One of two equal blades of a rotor that turns clockwise, seen from above, and lifts a crop-spraying drone.

- Turns on an upright pivot 26 mm from the rotor's axis, to fold for transport. The pivot's bush is 12 mm outside and 6 mm long, pressed in.
- Root held between flat washers, 21 mm across and 6.2 mm apart.
- The rotor must give 102 N at 5,973 rpm from 2.64 N m, and hover at 46 N.
- The next rotor's axis is 702 mm away: tips stay within 340 mm of their own axis.
- Structure proved at 118 N per rotor.
- Knocks from crops, sun, chemicals. Cheap to replace.
- 6,000 a year of this hand.

Cheap and by the thousand means moulding, and the pull of a spinning blade asks for fibre: PA6 with 30% glass. The blade weighs about 47 g, centred 120 mm from the rotor's axis. At 625 rad/s it pulls with 2.2 kN. Beside the bush, (30 - 12) x 6.2 = 112 mm² carries that at 20 MPa.

The tip is 272 mm from the pivot, so the rotor's radius is 298 mm. The pitch is 224 mm: about 22 degrees where the blade is widest, at 56 mm, and 7 degrees at the tip, 22 mm wide. Thickness falls from 6.2 to 1.8 mm, which keeps mass away from the tip.

The blade rises outward by 2 degrees. At full speed the outward pull then takes back most of the bending that lift puts into the neck.

The trailing edge is left 0.8 mm thick, so it fills and survives knocks. The bush's seat is reamed to 11.95 mm for the press fit.

The part in build123d (millimetres):

```python
"""Blade CW. The origin is on the pivot's axis, halfway up the root; x runs outward from the rotor's axis."""

import math
from functools import cache
from build123d import *

PROP_R, PROP_PITCH, PIVOT_R = 298, 224, 26
EYE_R = 15
BUSH_D = 12
BUSH_PRESS = 0.05
ROOT_T = 6.2
BLADE = [
    (1, 14.5, -14.5, 6.0, 0),
    (9, 15, -15.5, 6.0, 0.02),
    (17, 15.5, -18, 6.2, 0.12),
    (32, 16, -26, 6.2, 0.5),
    (47, 17, -37, 5.9, 0.85),
    (62, 17, -39, 5.3, 1),
    (152, 14, -28, 3.2, 1),
    (PROP_R - PIVOT_R, 9, -13, 1.8, 1),
]
BLADE_STEP = 15
BLADE_CONE = 2  # the blade rises as lift and centrifugal pull together would set it, which unloads its neck
EDGE_LAND = 0.8


def tan(degrees):
    return math.tan(math.radians(degrees))


def outline(points, plane=Plane.XY, radius=0):
    with BuildSketch(plane) as sketch:
        Polygon(*points, align=None)
        if radius:
            fillet(sketch.vertices(), radius)
    return sketch.sketch


def spun(points, axis=Axis.Z):
    """A body of revolution: points are (r, z) about Z, (x, r) about X and (r, y) about Y."""
    with BuildPart() as part:
        revolve(outline(points, Plane.XZ if axis == Axis.Z else Plane.XY), axis)
    return part.part


def peg(d, z0, z1, taper=0.0):
    """A round post, d across at z0, that narrows toward z1."""
    return spun([(0, z0), (d / 2, z0), (d / 2 - abs(z1 - z0) * tan(taper), z1), (0, z1)])


CUT = Mode.SUBTRACT


def camber(row, share):
    """A point on a blade section's mean line; share is 0 at the leading and 1 at the trailing edge."""
    x, lead, trail, _, twist = row
    y = lead + (trail - lead) * share
    slope = math.tan(twist * math.atan(PROP_PITCH / (2 * math.pi * (x + PIVOT_R))))
    return Vector(x, y, y * slope + 0.14 * twist * (lead - trail) * (share * (1 - share) - 0.2) + max(x - EYE_R, 0) * tan(BLADE_CONE))


def blade_rows():
    """The blade's sections at even steps."""
    rows = [BLADE[0]]
    for a, b in zip(BLADE, BLADE[1:]):
        steps = round((b[0] - a[0]) / BLADE_STEP)
        rows += [[u + (v - u) * (n + 1) / steps for u, v in zip(a, b)] for n in range(steps)]
    return rows


def aerofoil(row):
    shares = [(n / 8) ** 2 for n in range(1, 9)]
    half = [Vector(0, 0, 1.3 * (row[3] - EDGE_LAND / 3) * math.sqrt(s) * (1 - s) + EDGE_LAND / 2 * s) for s in shares]
    points = [*(camber(row, s) + h for s, h in zip(shares[::-1], half[::-1])), camber(row, 0), *(camber(row, s) - h for s, h in zip(shares, half))]
    return Face(Wire([Edge.make_spline(points, parameters=list(range(len(points)))), Edge.make_line(points[-1], points[0])]))


@cache
def blade_moulding():
    with BuildPart() as part:
        loft([aerofoil(row) for row in blade_rows()])
        add(spun([(0, -ROOT_T / 2), (EYE_R - 0.2, -ROOT_T / 2), (EYE_R, -1), (EYE_R, 1), (EYE_R - 0.2, ROOT_T / 2), (0, ROOT_T / 2)]))
        add(peg(BUSH_D - 0.4, ROOT_T / 2, -ROOT_T / 2), mode=CUT)
    return part.part


def make_blade_ccw():
    with BuildPart() as part:
        add(blade_moulding())
        Hole((BUSH_D - BUSH_PRESS) / 2, ROOT_T)
    return part.part


with BuildPart() as part:
    mirror(make_blade_ccw(), Plane.XZ)

result = part.part
```
